- Body of a dry housing for batteries or electronics in an underwater vehicle, under 50 bar from outside.
- Closed at both ends by caps whose flanges stand 550 mm apart. Each cap has a spigot 213.9 mm in diameter and 20 mm long, with two O-rings of 3.5 mm cord.
- Six M4 screws per cap, on a 222 mm circle.
- Two saddles with straps hold it. They are 24 mm wide, seat on a 227 mm diameter, and are centred 73 mm from each end face.
- Inside, racks 211.4 mm in diameter slide in from one end. Soft thermal pads press on the wall and must carry heat to the sea.
- The tube must not creep lengthwise in its saddles.
- Eight a year, in salt water.

Heat has to leave through the wall and 50 bar presses on it, so I use drawn 6061-T6 tube, anodised. Drawn tube leaves only the ends and two grooves to turn.

It is 230 mm outside and 212 mm inside. Each end is bored to 214 mm for the seals, with a lead-in that opens to 215.8 mm so that the O-rings aren't cut. Six M4 threads go into each end face.

The saddles sit in grooves 1.5 mm deep and 24.5 mm wide, which stop the tube from creeping. There the wall is 7.5 mm, and the hoop stress is 2 × 5 × 113.5² / (113.5² − 106²) = 78 MPa.

Buckling matters more. With 7.5 mm taken over the whole length, 2.6 E (t/D)^2.5 / (L/D − 0.45 √(t/D)) gives about 16 MPa, three times the load.

CAD program (OpenSCAD, mm):

```openscad
// Housing tube.

$fn = 96;

CAN_R = 115;
CAN_BORE = 107;
CAN_L = 570;
CAP_FLANGE = 10;
CAP_SCREW_R = 111;
// saddles and straps lie in grooves, so far from each end of the closed housing, cap flanges included
SADDLE_AT = 83;
SADDLE_T = 24;
SEAT_R = CAN_R - 1.5;
PITCH = 0.7;  // M4
RAMP = [0.9, 2.8];  // a seal bore's lead-in: wider than the ring stands, and so long

TUBE_L = CAN_L - 2 * CAP_FLANGE;
eps = 0.01;

module ring_of(r, count, start = 0) {
    for (k = [0 : count - 1])
        rotate(start + k * 360 / count) translate([r, 0, 0]) children();
}

module drilled(d, depth) {
    translate([0, 0, -depth]) cylinder(d = d, h = depth + eps);
}

// A thread down from the current place, and its tapping drill beyond.
module tapped(d, depth, pitch = PITCH) {
    drilled(d, depth);
    drilled(round((d - pitch) * 20) / 20, depth + 3 * pitch);
}

// A tube with a seal bore and its lead-in at each end; a ramp leads on to the bore as drawn.
module sealed_tube_section(r, bore, length, seat, groove = []) {
    near = concat(
        [[bore - 1, seat + 4], [bore, seat], [bore, RAMP[1]], [bore + RAMP[0], 0], [r, 0]],
        groove
    );
    far = [for (i = [len(near) - 1 : -1 : 0]) [near[i][0], length - near[i][1]]];
    polygon(concat(near, far));
}

module end_threads(r, count, length, start = 0) {
    rotate([180, 0, 0]) ring_of(r, count, start) tapped(4, 10);
    translate([0, 0, length]) ring_of(r, count, start) tapped(4, 10);
}

module housing_tube_section() {
    near = SADDLE_AT - CAP_FLANGE - (SADDLE_T / 2 + 0.25);
    far = SADDLE_AT - CAP_FLANGE + (SADDLE_T / 2 + 0.25);
    sealed_tube_section(CAN_R, CAN_BORE, TUBE_L, 24,
        [[CAN_R, near], [SEAT_R, near], [SEAT_R, far], [CAN_R, far]]);
}

difference() {
    rotate_extrude($fn = 360) housing_tube_section();
    end_threads(CAP_SCREW_R, 6, TUBE_L, 30);
}
```
